The slicing head of a doner grill has a central knife carrier and, to its right, a side plate that holds one end of a sensing bar. This part joins the two.

- The carrier's right wall and the side plate are parallel, with 73 mm between their facing surfaces. Both are stainless 304 sheet without openings there.
- A splash shield hangs over the part from above. Its hook is 40.6 mm wide inside, front to back, and 67 mm long, and needs a flat top to lie on.
- Worst load: the feed drives the side plate against the stack with its peak force of 1,200 N, square to the part's length.
- Hot fat spray and daily wiping; nothing may seep inside.
- One in each machine, 150 machines a year.

The hook already suggests the section: 40 mm square tube gives it a flat top and 0.3 mm of play in front and behind. So the part is a length of stock tube, stainless 304, sawn square to 73 mm.

Under the worst load the tube acts as a short cantilever from the carrier: 1,200 N x 73 mm = 88 N m. With a 2 mm wall and rounded corners its section modulus is about 3,540 mm³, which gives 25 MPa. A thicker wall would only add weight to the head.

Both ends are welded all round to closed walls. That seals the hollow, so fat can't collect in it, and no caps are needed. The air inside swells as the last seam is welded, and would blow a pinhole through the bead where it closes. So the last 5 mm of that seam, on the underside, stay open until the tube has cooled, and are closed then.

CAD program (FreeCAD, mm):

```python
"""Right stub, drawn on end: z runs from the carrier's wall to the side plate, and y points up in the machine."""

import FreeCAD as App
import Part
from FreeCAD import Vector

BEAM = 40
SADDLE_HALF = 47
SIDE_PLATE_X = 120


def slab(width, height, start, end, r):
    box = Part.makeBox(width, height, end - start, Vector(-width / 2, -height / 2, start))
    uprights = [e for e in box.Edges if e.BoundBox.ZLength > (end - start) / 2]
    return box.makeFillet(r, uprights)


def box_tube(width, height, wall, start, end):
    outer = slab(width, height, start, end, 1.5 * wall)
    inner = slab(width - 2 * wall, height - 2 * wall, start, end, 0.5 * wall)
    return outer.cut(inner)


stub = box_tube(BEAM, BEAM, 2, 0, SIDE_PLATE_X - SADDLE_HALF)

result = stub
Part.show(result)
```
